A dark recess round a guide robot's waist holds its scanners. It is lined in four quarters; this one runs from the nose (x 0) to the left flank (y 0). Datum: floor under the drive axle, -y ahead.

- Lower shell's edge: plane z = 494 + 0.12 y. Upper shell's edge: z = 540 - 0.585 (y - 80). Cover both gaps from inside.
- Stand on a deck at z 413, with an M5 thread at (193, -70).
- Joints: 3 mm dowels at (0, -335, 450), (0, -208, 688), (292, 0, 496), (275, 0, 573).
- Lower scanner, 60 mm square, rises from the deck at (0, -262).
- Upper scanner needs a pocket 250 × 120 mm about z 572, back to y -108. Its 70 × 36 mm arm passes there at z 556.
- A floor sensor, 29.5 × 13 mm, screws 37 mm apart, sits at (72, -178, 673), turned 22° outward and 42° down.
- 12 a year.

No flat sheet or simple mould gives a wall that curves two ways and also carries a pocket, a well and a sensor seat. I sinter it in PA12 and paint it black.

The wall is 3.5 mm thick, and thickens toward its upper and lower edges, to between 9 and 10 mm at the nose. At both edges a tongue reaches about 8 mm behind the shells, so no gap shows when they shift.

The pocket has 3 mm walls, and its back corner is rounded by 10 mm. The scanner's arm gets 1.5 mm of room all round. So does the lower scanner, in a well 63 mm square.

The floor sensor sits in a tilted seat with 0.3 mm round it and pilot holes for two tapping screws.

At each joint a flange 7 mm thick stands behind the wall. It gives the glue a face and takes half of each dowel, which lines up the visible edges. One leg, a 4 mm web on a foot of 22 × 44 × 6 mm, brings the screw down to the deck.

The part in CadQuery (millimetres):

```python
"""Front left liner."""

import math
import cadquery as cq

WALL = 3
SEAM = 0.6  # gap between neighbouring shells
SKIRT_ARCS = ((354, 440), (392, 387))  # the skirt's bow ahead and behind: its distance from the axle, its radius
FLARE_Z, FLARE_SLOPE, FLARE_ROUND = 64, 0.9, 8  # the lip flares out down to this height
FENDER_Z, FENDER_R, FENDER_HALF = 226, 340, 505  # both fenders are one spheroid about a line above the axle
BLEND = (90, 40)  # sharpness of the creases between prow, fenders and lip, ahead and behind
NOSE_ROWS = [(40, 270, 316, 2.2), (160, 285, 352, 2.1), (280, 302, 386, 2.0), (400, 321, 404, 1.8), (520, 322, 378, 1.5)]  # z, half width, length, fullness
TAIL_ROWS = [(40, 270, 362, 2.5), (160, 285, 390, 2.55), (280, 302, 406, 2.6), (400, 321, 410, 2.65), (520, 322, 402, 2.75)]
LIP_Z, NOSE_RISE, TAIL_RISE = 494, 0.12, -0.17  # the hull's top edge: height over the axle, and rise toward the back
TORSO_Y = 80  # seam between the torso's halves, on its widest line
TORSO_ROWS = [(440, 325, 431, 326), (610, 303, 367, 304), (780, 264, 284, 264), (950, 193, 178, 208)]  # z, half width, length ahead, length behind
TORSO_FULL = (1.8, 2.6)  # fullness ahead and behind
TORSO_DRAFT = 0.025  # of the back half at its seam
HEM_Z, HEM_FRONT_RISE, HEM_BACK_RISE = 540, -0.585, -0.28  # the torso's lower edge at its seam
THROAT = (260, 168, 2.1)  # narrowest ring of the waist: half width, length ahead, fullness
THROAT_Z, THROAT_RISE = 555, -0.42
TONGUE, LINER_EDGE = 8, 2  # the liner reaches this far behind the shells; its edge lies inside the hull's rim, and so far above it
POCKET, POCKET_Z, POCKET_Y, POCKET_BLEND = (250, 120, 48), 572, -108, 10  # pocket in the waist: size, middle, back wall, and the blend round that
LEG_ANGLES, LEG_R, LEG_FOOT = (70, 140), (205, 325), 6  # the liner's legs, front and rear
FLANGE_T, FLANGE_W, FRONT_FOOT = 7, 11, (335, 20)  # flanges at its joints; the front one stands on the waist deck: radius, width
LINER_PIN, LINER_PINS = (3, 10), {0: ((335, 450), (208, 688)), 90: ((292, 496), (275, 573)), 180: ((392, 436),)}  # dowels in each joint, as (r, z)
SHEET = 3.04
DECK_Z = 410
DECK_TOP = DECK_Z + SHEET
SCANNER = 60
LOW_SCANNER_Y = -262
WELL = SCANNER + 3
WELL_Z = 458
CRADLE_NECK = (70, 36)
SCANNER_PLATE_Z = 556
DROP_SENSOR, DROP_SCREWS = (29.5, 13, 13.5), 37
LOOKOUT_ANGLE, LOOKOUT_R, LOOKOUT_Z, LOOKOUT_DIP = 22, 192, 673, 42  # the floor sensor in the waist's roof and its twin on the right see the floor 870 ahead of the axle, just outside the tyres' tracks
CLEAR = {3: 3.4, 4: 4.5, 5: 5.5, 6: 6.6, 8: 9}
UP = (True, True, False)


def row_at(rows, z):
    """The row at height z, on the smooth curve through all rows."""
    weights = [math.prod((z - b[0]) / (a[0] - b[0]) for b in rows if b is not a) for a in rows]
    return [sum(w * row[k] for w, row in zip(weights, rows)) for k in range(1, len(rows[0]))]


def oval(angle, half, length, full=2):
    """Radius of an oval at an angle from the nose; fullness 2 is an ellipse."""
    a = math.radians(angle)
    return (abs(math.sin(a) / half) ** full + abs(math.cos(a) / length) ** full) ** (-1 / full)


def polar(angle, r, z, y=0):
    a = math.radians(angle)
    return cq.Vector(r * math.sin(a), y - r * math.cos(a), z)


def ease(t):
    t = min(max(t, 0), 1)
    return t * t * (3 - 2 * t)


def steps(first, last, count):
    return [first + (last - first) * k / count for k in range(count + 1)]


def skirt(angle):
    length, radius = SKIRT_ARCS[abs(angle) > 90]
    a, centre = math.radians(angle), radius - length
    return math.sqrt(radius**2 - (centre * math.sin(a)) ** 2) - centre * abs(math.cos(a))


def hull(angle, z):
    """Point of the hull: prow or tail, fenders and flared lip, blended."""
    body = oval(angle, *row_at(NOSE_ROWS if abs(angle) <= 90 else TAIL_ROWS, z))
    fender = oval(angle, FENDER_HALF, FENDER_R) * math.sqrt(1 - ((z - FENDER_Z) / FENDER_R) ** 2)
    lip = max(skirt(angle) - FLARE_SLOPE * FLARE_ROUND * math.log1p(math.exp((z - FLARE_Z) / FLARE_ROUND)), 1)
    sharp = BLEND[0] + (BLEND[1] - BLEND[0]) * ease((abs(angle) - 90) / 30)
    return polar(angle, (body**sharp + fender**sharp + lip**sharp) ** (1 / sharp), z)


def torso(angle, z):
    half, ahead, behind = row_at(TORSO_ROWS, z)
    back = abs(angle) > 90
    draft = back * TORSO_DRAFT * math.cos(math.radians(angle)) * math.sin(math.radians(angle)) ** 2
    return polar(angle, oval(angle, half, behind if back else ahead, TORSO_FULL[back]) * (1 + draft), z, TORSO_Y)


def normal(skin, angle, z):
    return (skin(angle + 0.5, z) - skin(angle - 0.5, z)).cross(skin(angle, z + 1) - skin(angle, z - 1)).normalized()


def under(skin, angle, z, depth):
    """The point at height z that lies so deep under the skin."""
    level = z
    for _ in range(3 if depth else 0):
        level = z + depth * normal(skin, angle, level).z
    point = skin(angle, level) - normal(skin, angle, level) * depth if depth else skin(angle, z)
    return cq.Vector(point.x, point.y, z)


def meet(skin, angle, height, rise, y=0, depth=0):
    """Where the skin meets a plane that has this height at y and rises toward the back."""
    z = height
    for _ in range(14):
        z = height + rise * (under(skin, angle, z, depth).y - y)
    return under(skin, angle, z, depth)


def curve(points):
    return cq.Edge.makeSpline(points, parameters=list(range(len(points))))


def bezier(points, t):
    while len(points) > 1:
        points = [a + (b - a) * t for a, b in zip(points, points[1:])]
    return points[0]


def hem(angle, lift=0, depth=0):
    """The torso's lower edge, at an angle about the robot's middle."""
    own = angle
    for _ in range(8):
        point = meet(torso, own, HEM_Z + lift, HEM_BACK_RISE if own > 90 else HEM_FRONT_RISE, TORSO_Y, depth)
        own += angle - math.degrees(math.atan2(point.x, -point.y)) % 360 if 0 < angle < 180 else 0
    return polar(angle, math.hypot(point.x, point.y), point.z)


def waist(angle):
    """Section of the liner, as (r, z): its face from the hull's edge through the throat to the torso's edge, its back, and its two tongues."""
    flat = lambda p: cq.Vector(math.hypot(p.x, p.y), p.z)
    rise = NOSE_RISE if angle <= 90 else TAIL_RISE
    rim, high = meet(hull, angle, LIP_Z, rise).z, flat(hem(angle, -SEAM, 0.5))
    foot = min(flat(meet(hull, angle, LIP_Z - drop, rise, depth=WALL + SEAM)).x for drop in (-LINER_EDGE, TONGUE))
    low = cq.Vector(foot, rim + LINER_EDGE)
    r = oval(angle, *THROAT)
    fade = ease((angle - 78) / 44)  # behind the axle the recess runs out into a belt
    throat = cq.Vector(r, THROAT_Z + THROAT_RISE * polar(angle, r, 0).y) * (1 - fade) + cq.Vector(min(low.x, high.x) - 5, (low.y + high.y) / 2) * fade
    a, b = low - throat, high - throat
    floor = [low, throat + cq.Vector(0.35 * a.x, 0.86 * a.y), throat + cq.Vector(0, 0.62 * a.y), throat]
    roof = [throat, throat + cq.Vector(0, 0.35 * b.y), throat + cq.Vector(0.95 * b.x, 0.45 * b.y), high]
    face = [bezier(floor, t) for t in steps(0, 1, 7)] + [bezier(roof, t) for t in steps(0, 1, 6)[1:]]
    top = [flat(hem(angle, lift, WALL + SEAM)) for lift in (-SEAM, TONGUE)]
    thick = WALL + 0.5
    back = [p + cq.Vector(-(n := (after - before).normalized()).y, n.x) * thick for before, p, after in zip(face, face[1:], face[2:])]
    back = [cq.Vector(min(p.x, foot - thick - 0.5 * k), p.y) if k < 3 else cq.Vector(min(p.x, top[0].x - thick), p.y) if k > 7 else p for k, p in enumerate(back)]
    lower = [cq.Vector(foot - thick, rim + SEAM - TONGUE), cq.Vector(foot, rim + SEAM - TONGUE), low]
    upper = [high, *top, top[1] - cq.Vector(thick, 0)]
    return face, back, lower, upper


def whole(point):
    return (round(point.x), round(point.y))


LEG_SCREWS = [whole(polar(a, r, 0)) for a, r in zip(LEG_ANGLES, LEG_R)]
LOOKOUT = cq.Plane(
    polar(LOOKOUT_ANGLE, LOOKOUT_R, LOOKOUT_Z),
    xDir=polar(LOOKOUT_ANGLE + 90, 1, 0),
    normal=polar(LOOKOUT_ANGLE, 1, -math.tan(math.radians(LOOKOUT_DIP))),
)


def liner_wall(first, last, count):
    sections = []
    for angle in steps(first, last, count):
        face, back, lower, upper = ([polar(angle, p.x, p.y) for p in part] for part in waist(angle))
        sections.append(cq.Wire.assembleEdges([
            curve(face),
            *cq.Wire.makePolygon([*upper, back[-1]]).Edges(),
            curve(back[::-1]),
            *cq.Wire.makePolygon([back[0], *lower]).Edges(),
        ]))
    return cq.Solid.makeLoft(sections)


def liner_middle(angle):
    """The middle of the liner's wall, as (r, z)."""
    face, back = waist(angle)[:2]
    return [(a + b) * 0.5 for a, b in zip(face[1:], back)]


def radial(angle):
    """The upright plane at an angle from the nose, with r as x and z as y; it faces the smaller angles."""
    return cq.Plane((0, 0, 0), xDir=polar(angle, 1, 0), normal=polar(angle - 90, 1, 0))


def liner_flange(angle, way):
    """Widens a joint behind the wall, and takes its dowels."""
    face, wall = waist(angle)[0], liner_middle(angle)
    centre = cq.Vector(face[0].x + 20, (face[0].y + face[-1].y) / 2)
    inner = [p + (p - centre).normalized() * FLANGE_W for p in wall]
    flange = (
        cq.Workplane(radial(angle))
        .spline(wall)
        .polyline([*inner[:0:-1], wall[0] - cq.Vector(2, TONGUE)], includeCurrent=True)
        .close()
        .extrude(FLANGE_T * way)
        .pushPoints(LINER_PINS[angle])
        .circle(FLANGE_W / 2)
        .extrude(FLANGE_T * way)
    )
    if angle == 0:
        top = wall[0].y - 1
        flange = flange.union(
            cq.Workplane(radial(angle))
            .moveTo(FRONT_FOOT[0], (DECK_TOP + top) / 2)
            .rect(FRONT_FOOT[1], top - DECK_TOP)
            .extrude(FLANGE_T * way)
        )
    pins = (
        cq.Workplane(radial(angle))
        .pushPoints(LINER_PINS[angle])
        .circle(LINER_PIN[0] / 2 + 0.1)
        .extrude((LINER_PIN[1] + 0.6) / 2, both=True)
    )
    return flange.cut(pins)


def liner_leg(back):
    angle, r = LEG_ANGLES[back], LEG_R[back]
    wall = [(p.x, p.y) for p in liner_middle(angle)[2:7]]
    foot = (
        cq.Workplane("XY")
        .box(22, 44, LEG_FOOT, centered=UP)
        .rotate((0, 0, 0), (0, 0, 1), angle)
        .translate(polar(angle, r + 11, DECK_TOP))
    )
    screw = cq.Workplane("XY", origin=(*LEG_SCREWS[back], DECK_TOP)).circle(CLEAR[5] / 2).extrude(LEG_FOOT)
    return (
        cq.Workplane(radial(angle))
        .polyline([(r + 9, DECK_TOP), (r + 32, DECK_TOP), *wall, (r + 9, DECK_TOP + 30)])
        .close()
        .extrude(2, both=True)
        .union(foot)
        .cut(screw)
    )


def rounded_block(plane, origin, size, radius, depth):
    """A block with rounded corners, standing on a plane."""
    block = cq.Workplane(plane, origin=origin).rect(*size).extrude(depth)
    return block.edges("|Y" if plane == "XZ" else "|Z").fillet(radius)


def make_front_left_liner():
    behind = []
    for angle in steps(-6, 66, 12):  # what lies behind the wall
        wall = [polar(angle, p.x, p.y) for p in liner_middle(abs(angle))]
        inside = [wall[-1], polar(angle, 60, wall[-1].z), polar(angle, 60, wall[0].z - 20), wall[0] - cq.Vector(0, 0, 20), wall[0]]
        behind.append(cq.Wire.assembleEdges([curve(wall), *cq.Wire.makePolygon(inside).Edges()]))

    pocket = (
        rounded_block("XZ", (0, POCKET_Y + WALL, POCKET_Z), (POCKET[0] + 2 * WALL, POCKET[1] + 2 * WALL), POCKET[2] + WALL, 160)
        .union(rounded_block("XY", (0, LOW_SCANNER_Y, WELL_Z), (WELL + 2 * WALL, WELL + 2 * WALL), 8 + WALL, 46))
        .union(  # seat of a drop sensor
            cq.Workplane(LOOKOUT)
            .workplane(offset=1.5)
            .box(DROP_SCREWS + 9, DROP_SENSOR[1] + 2 * WALL, 25, centered=UP)
        )
        .intersect(cq.Workplane("YZ").rect(2000, 2000).extrude(500))  # the left half
        .intersect(cq.Workplane(obj=cq.Solid.makeLoft(behind)))
    )

    liner = (
        cq.Workplane(obj=liner_wall(0, 90, 18))
        .union(pocket)
        .union(liner_leg(0))
        .union(liner_flange(0, -1))
        .union(liner_flange(90, 1))
        .cut(cq.Workplane(LOOKOUT).box(DROP_SENSOR[0] + SEAM, DROP_SENSOR[1] + SEAM, 30, centered=UP))
        .cut(cq.Workplane(LOOKOUT).rarray(DROP_SCREWS, 1, 2, 1).circle(1.15).extrude(10.2))  # pilots for screws 2.9
        .cut(rounded_block("XZ", (0, POCKET_Y, POCKET_Z), POCKET[:2], POCKET[2], 160))
    )
    liner = (
        liner.edges()
        .filter(lambda e: abs(e.BoundingBox().ymin - POCKET_Y) + e.BoundingBox().ylen < 0.01 and e.Center().x > 1)
        .fillet(POCKET_BLEND)
    )
    # the upper scanner's arm passes here
    liner = liner.cut(cq.Workplane("XY", origin=(0, POCKET_Y, SCANNER_PLATE_Z)).box(CRADLE_NECK[0] + 3, 20, CRADLE_NECK[1] + 3))
    # well for the lower scanner
    return liner.cut(rounded_block("XY", (0, LOW_SCANNER_Y, DECK_TOP), (WELL, WELL), 8, 92))


result = make_front_left_liner()
```
